- Carries cooling water from a horizontal main up to a solenoid valve on the side of an oil tank.
- Datum: the main's axis at the branch point. The main is 26.9 mm outside with an 18 mm hole in its top, and the branch is welded over that hole.
- Valve: a socket of 26.9 mm bore, 15 mm deep, facing back along the main. Its axis is 223 mm above the datum and its mouth 265 mm along.
- Both axes lie 56 mm off the tank's wall. Between them the branch passes bolt heads that stand 35 mm off the wall.
- The branch must slide out of the socket when the main is taken off.
- Water at 3 to 5 bar; 1,500 a year.

Main and socket both suit 26.9 mm pipe, so the branch is the same tube with a 2.6 mm wall. At 5 bar the hoop stress is 0.5 x 26.9 / (2 x 2.6) = 2.6 MPa; the wall is there for welding and rust, not pressure.

One bend of 55 mm radius, about twice the diameter, turns the vertical leg into the horizontal one and saves a welded elbow. The horizontal leg ends 280 mm along, which fills the 15 mm socket. The pipe's back clears the bolt heads by about 7 mm.

The lower end is notched to the main's 13.45 mm radius, so it meets the round main all the way round. Cut square, it would touch the main only along its crown and leave a gap at both sides. Both tubes are 26.9 mm outside, so the gap would grow to 13.45 mm, half the diameter, which is too wide to bridge with weld. The vertical leg is drawn from the main's axis, not from its top, because the notch takes 13.45 mm out of its middle. A leg begun at the top and then notched would sit 13.45 mm too low for the socket.

CAD program (OpenSCAD, mm):

```openscad
// Water branch.

$fn = 192;

eps = 0.01;

WATER_PIPE_D = 26.9;
WATER_PIPE_WALL = 2.6;
WATER_PIPE_BEND = 55;
WATER_PIPE_Z = 155;
WATER_PIPE_TEE = -603;
WATER_PIPE_UPPER = 378;

WATER_VALVE_X = -303;
WATER_VALVE_W = 70;
WATER_VALVE_SOCKET = 15;

// The branch is drawn from the main's axis, then runs along x to the valve's socket.
WATER_BRANCH_START = 0;
WATER_BRANCH_RISE = WATER_PIPE_UPPER - WATER_PIPE_Z;
WATER_BRANCH_END = WATER_VALVE_X - WATER_VALVE_W / 2 + WATER_VALVE_SOCKET - WATER_PIPE_TEE;

// Solid round bar along the branch, longer by extra at both ends.
module bent_bar(d, extra = 0) {
    bend = WATER_PIPE_BEND;

    translate([0, 0, WATER_BRANCH_START - extra])
        cylinder(d = d, h = WATER_BRANCH_RISE - bend - WATER_BRANCH_START + extra + eps);

    translate([bend, 0, WATER_BRANCH_RISE - bend])
        rotate([90, 0, 0])
            rotate([0, 0, 90])
                rotate_extrude(angle = 90)
                    translate([bend, 0])
                        circle(d = d);

    translate([bend - eps, 0, WATER_BRANCH_RISE])
        rotate([0, 90, 0])
            cylinder(d = d, h = WATER_BRANCH_END - bend + extra + eps);
}

module bent_tube() {
    difference() {
        bent_bar(WATER_PIPE_D);
        bent_bar(WATER_PIPE_D - 2 * WATER_PIPE_WALL, extra = 1);

        // Notch that fits the main; eps keeps the two equal cylinders from touching.
        rotate([0, 90, 0])
            cylinder(d = WATER_PIPE_D + 2 * eps, h = 2 * WATER_PIPE_D, center = true);
    }
}

bent_tube();
```
